- Cuts grass on a robotic mower. It swings freely on a disc and must give way to stones.
- Datum: the pivot's axis, 63.5 mm from the spindle's.
- Pivot: a 6 mm shoulder, 1.2 mm long, between the disc's underside and a screw head 10.5 across.
- Its tip must sweep a circle of 180 mm.
- Folded back, all of it must lie within the disc's radius of 74 mm.
- The spindle turns at 2,800 rpm and changes direction from run to run, to share the wear.
- Wet grass, sand and stones; owners replace it.
- 90,000 a year for new mowers, besides spares.

Light weight keeps the blow on a stone or a foot small, so the blade is only 0.6 mm thick: 35 x 18 mm of steel, about 2.5 g. At 2,800 rpm it pulls on its pivot with 0.0025 x 293² x 0.072 = 15 N, enough to stand out straight and cut.

The hole lies 9 mm from one end, which leaves a reach of 26 mm. The tip's corners then run at √(89.5² + 9²) = 89.95 mm, the 180 mm circle. Folded back, the tail's corners stay at 73.1 mm, inside the disc. The hole is 6.3 mm, and 0.6 mm of the shoulder's length stays free, so clippings don't lock it.

Both long edges are ground at 20 degrees, because the disc turns both ways. The sharp edge lies on the lower face.

Stainless steel 420 hardens enough to hold an edge and resists rust in wet grass. The flat shape is blanked in one stroke, then hardened and ground.

CAD program (build123d, mm):

```python
"""Blade."""

import math
from build123d import *

DRAFT = 1
BLADE, BLADE_HOLE, BLADE_TAIL, BEVEL = (35, 18, 0.6), 6.3, 9, 20


def outline(corners, plane=Plane.XY):
    """A face through corners (u, v, radius); radii that don't fit their sides are made smaller."""
    points, count = [Vector(c[0], c[1]) for c in corners], len(corners)
    legs = [(points[k - 1] - p, points[(k + 1) % count] - p) for k, p in enumerate(points)]
    halves = [math.radians(a.get_angle(b)) / 2 for a, b in legs]
    reaches = [(c[2] if len(c) > 2 else 0) / math.tan(h) for c, h in zip(corners, halves)]
    bends = []
    for k, (p, (a, b), half, reach) in enumerate(zip(points, legs, halves, reaches)):
        if reach < 1e-3:
            bends.append([p])
            continue
        reach *= min(1, 0.95 * a.length / (reach + reaches[k - 1]), 0.95 * b.length / (reach + reaches[(k + 1) % count]))
        a, b, r = a.normalized(), b.normalized(), reach * math.tan(half)
        bends.append([p + a * reach, p + (a + b).normalized() * (r / math.sin(half) - r), p + b * reach])
    edges = []
    for k, bend in enumerate(bends):
        edges += [Edge.make_line(bends[k - 1][-1], bend[0])] + [Edge.make_three_point_arc(*bend) for _ in bend[2:]]
    face = Face(Wire(edges))
    return (face if face.normal_at().Z > 0 else -face).moved(plane.location)


def inset(corners, by):
    """The corners of an outline moved inward; outward if by is negative."""
    points = [Vector(c[0], c[1]) for c in corners]
    turn = math.copysign(1, sum(points[k - 1].cross(p).Z for k, p in enumerate(points)))
    moved = []
    for k, p in enumerate(points):
        a, b = (p - points[k - 1]).normalized(), (points[(k + 1) % len(points)] - p).normalized()
        q = p + Vector(0, 0, turn).cross(a + b) * (by / (1 + a.dot(b)))
        r = corners[k][2] if len(corners[k]) > 2 else 0
        moved.append((q.X, q.Y, r and max(r - by * math.copysign(1, turn * a.cross(b).Z), 0.3)))
    return moved


def across(half):
    """A half outline (y, z, radius) and its mirror image."""
    return [*half, *[(-c[0], *c[1:]) for c in reversed(half) if c[0]]]


def prism(corners, z0, z1, draft=DRAFT, plane=Plane.XY):
    """The outline at z0, drawn to z1 and narrowing by the draft; it widens if that is negative."""
    if not draft:
        return Solid.extrude(outline(corners, plane.offset(z0)), plane.z_dir * (z1 - z0))
    end = inset(corners, abs(z1 - z0) * math.tan(math.radians(draft)))
    return Solid.make_loft([outline(c, plane.offset(z)).outer_wire() for c, z in ((corners, z0), (end, z1))], ruled=True)


length, width, t = BLADE
with BuildPart() as blade:
    with BuildSketch():
        with Locations((length / 2 - BLADE_TAIL, 0)):
            RectangleRounded(length, width, 0.5)
        Circle(BLADE_HOLE / 2, mode=Mode.SUBTRACT)
    extrude(amount=t)
    add(prism(across([(width / 2, 0), (width / 2 - t / math.tan(math.radians(BEVEL)), t)]), -length, length, 0, Plane.YZ), mode=Mode.INTERSECT)

result = blade.part
```
